An upright that keeps two level plates apart in the frame of an indoor robot.

- Distance between the plates' facing surfaces: 155 mm.
- Each plate has a 6.6 mm hole on the upright's axis. An M6 × 16 screw comes through it from outside; the plates are 3 or 4 mm thick.
- Four uprights share a storey, but any one must bear 650 N in compression, which is the whole robot with a person leaning on it. In tension it sees up to 150 N.
- The ends must be square, as they set the plates parallel.
- Dry rooms, 5 to 35 °C.
- Yearly need: 2,400.

At 2,400 a year a stock section that only needs sawing and tapping is the shortest way. Slotted 20 × 20 profile in 6063-T6 has about 181 mm² of metal at its tapped ends, so 650 N gives 3.6 MPa. Strength isn't the question; a broad, square foot is, and the 20 mm section gives it.

The profile's 4.2 mm core lies on the axis, just where the screw comes. Both ends are drilled out and tapped M6, 16 mm deep. The screws reach in 12 or 13 mm, two diameters, and can't bottom. The length is sawn to 155 mm. The slots come with the stock and have no task here.

CAD program (CadQuery, mm):

```python
"""Base post."""

import math
import cadquery as cq

POST_CORE = 4.2  # bore of the 20 x 20 slotted profile
BASE_POST = 155
PITCH = {3: 0.5, 4: 0.7, 5: 0.8, 6: 1}
TAP_DEPTH = {4: 12, 5: 12, 6: 16}


def sin(a):
    return math.sin(math.radians(a))


def cos(a):
    return math.cos(math.radians(a))


def tan(a):
    return math.tan(math.radians(a))


SQUARE = (0, 90, 180, 270)


def tapped(d, depth):
    """A blind tapped hole from z = 0 down, drilled four pitches deeper."""
    core, floor = (d - PITCH[d]) / 2, -depth - 4 * PITCH[d]
    return (
        cq.Workplane("XZ")
        .polyline([(0, 0), (0, floor - core * tan(31)), (core, floor), (core, -depth), (d / 2, -depth), (d / 2, 0)])
        .close()
        .revolve(360, (0, 0), (0, 1))
    )


def post_section():
    """Slot 6 profile, 20 x 20."""
    half = [(9.2, -10), (3, -10), (3, -8.2), (5.4, -8.2), (5.4, -6.8), (2.8, -4.2)]
    side = [(-x, y) for x, y in half] + half[::-1]
    return [(round(x * cos(a) - y * sin(a), 3), round(x * sin(a) + y * cos(a), 3)) for a in SQUARE for x, y in side]


length = BASE_POST

bar = (
    cq.Workplane("XY")
    .polyline(post_section())
    .close()
    .extrude(length)
    .faces(">Z")
    .workplane(origin=(0, 0, length))
    .hole(POST_CORE)
)

tap = tapped(6, TAP_DEPTH[6])
result = bar.cut(tap.rotate((0, 0, 0), (1, 0, 0), 180)).cut(tap.translate((0, 0, length)))
```
